We need 100,000 wipers a year, two for each ball nut: one part for both ends. It scrapes wood dust and chips from the turning screw and keeps grease in, without adding noticeable drag.

Take the nut's end face and axis as datum. The recess is 22 mm in diameter and 5 mm deep, with a 0.5 mm radius at its root. The screw is right-hand, 5 mm lead, 16 mm over the crest and 13.4 mm at the root; its groove has a radius of about 1.6 mm round a 16.6 mm circle.

An M3 set screw comes in radially, 2.5 mm from the face, and must hold the wiper in and in step with the thread. Seen from the wiper's inner side, it stands anticlockwise from the groove at mid-depth: by 22.5° at one end of the nut, by 121.5° at the other.

Low drag rules out a rubbing lip, so a rib follows the screw's groove without touching it. Acetal slides well if it does touch, and injection moulding forms rib and ring in one shot.

The ring is 21.8 mm across and 5 mm thick, with a 16.6 mm bore over the crest. The rib has a 1.35 mm radius on the ball helix and is trimmed to a 14 mm bore, so it clears the groove by 0.25 mm at the sides and 0.3 mm at the root. It runs 0.98 of a turn; the gap is where the mould's two pins meet. It stops 0.6 mm short of the outer face, so the plain bore centres the screw's end first.

Two tapered seats in the rim, 1.1 mm deep, lie at 22.5° and 121.5° from the rib's middle, one for each end of the nut. They leave 1.5 mm of ring beneath. A 0.4 mm chamfer clears the recess's root radius.

CAD program (build123d, mm):

```python
"""Wiper. Centred on its origin, chamfered end up; the middle of its rib lies on +x."""

from math import cos, radians, sin, tan
from build123d import *

length = 42
recess_d = 22
lead = 5
ball_circle = 16.6
window_angle, window_z = -112.5, 30  # a window in the nut's wall; half a lead above it, the raceway lies at the same angle
wiper_d, wiper_bore = 21.8, 16.6
serrations, serration_depth, serration_r = 48, 0.3, 0.6
wiper_t, wiper_lead_in = 5, 0.5
rib_r, rib_tip_d = 1.35, 14  # about 0.25 clear of the screw's groove
rib_turns = 0.98  # all round, but for the gap in which the mould's two pins meet
pilot_l = 0.6  # the rib stops short of the outer face, so that the bore centres the screw's end first
seat_d, seat_depth, seat_taper = 3, 1.1, 6  # the set screw's end enters it, and holds the rib in step with the raceway
screw_angle = -90
ball_r = ball_circle / 2
wiper_heights, wiper_flips = [wiper_t / 2, length - wiper_t / 2], [0, 180]
seat_r = wiper_d / 2 - seat_depth
on_floor = (Align.CENTER, Align.CENTER, Align.MIN)


def groove_angle(z):
    """The direction in which the raceway lies at height z."""
    return (window_angle + 360 * (z - window_z - lead / 2) / lead) % 360


def radial(angle, r, z):
    """A plane that faces outward, at radius r."""
    out = Vector(cos(radians(angle)), sin(radians(angle)))
    return Plane(out * r + Vector(0, 0, z), x_dir=(-out.Y, out.X), z_dir=out)


def seat_angles():
    """Where the flange's and the barrel's set screw meet a wiper whose rib is in step with the raceway, from the rib's middle."""
    return [(screw_angle - groove_angle(z)) * cos(radians(flip)) % 360 for z, flip in zip(wiper_heights, wiper_flips)]


def coil(section, turns):
    """A section swept along the ball helix, from +x at z = 0."""
    with BuildPart() as swept:
        with BuildLine():
            Helix(lead, turns * lead, ball_r)
        sweep(Plane.XZ * Pos(ball_r, 0) * section, is_frenet=True)
    return swept.part


def seat(angle, reach):
    """The room for a set screw's end, from its floor outward."""
    with BuildPart() as room:
        with Locations(radial(angle, seat_r, 0)):
            Cone(seat_d / 2, seat_d / 2 + reach * tan(radians(seat_taper)), reach, align=on_floor)
    return room.part


with BuildSketch() as rib_section:
    Circle(rib_r)
rib = Pos(Z=-lead * rib_turns / 2) * Rot(Z=-180 * rib_turns) * coil(rib_section.face(), rib_turns)
rib = split(rib, Plane.XY.offset(pilot_l - wiper_t / 2))
with BuildPart() as envelope:
    Cylinder(recess_d / 2, wiper_t)
    chamfer(envelope.edges().sort_by(Axis.Z)[-1], wiper_lead_in)
with BuildPart() as wiper:
    with BuildSketch():
        Circle(wiper_d / 2)
        Circle(wiper_bore / 2, mode=Mode.SUBTRACT)
        with PolarLocations(wiper_d / 2 - serration_depth + serration_r, serrations, start_angle=180 / serrations):
            Circle(serration_r, mode=Mode.SUBTRACT)
    extrude(amount=wiper_t / 2, both=True)
    add(rib)
    add(envelope.part, mode=Mode.INTERSECT)
    Hole(rib_tip_d / 2)
    add([seat(angle, 2 * seat_depth) for angle in seat_angles()], mode=Mode.SUBTRACT)

result = wiper.part
```
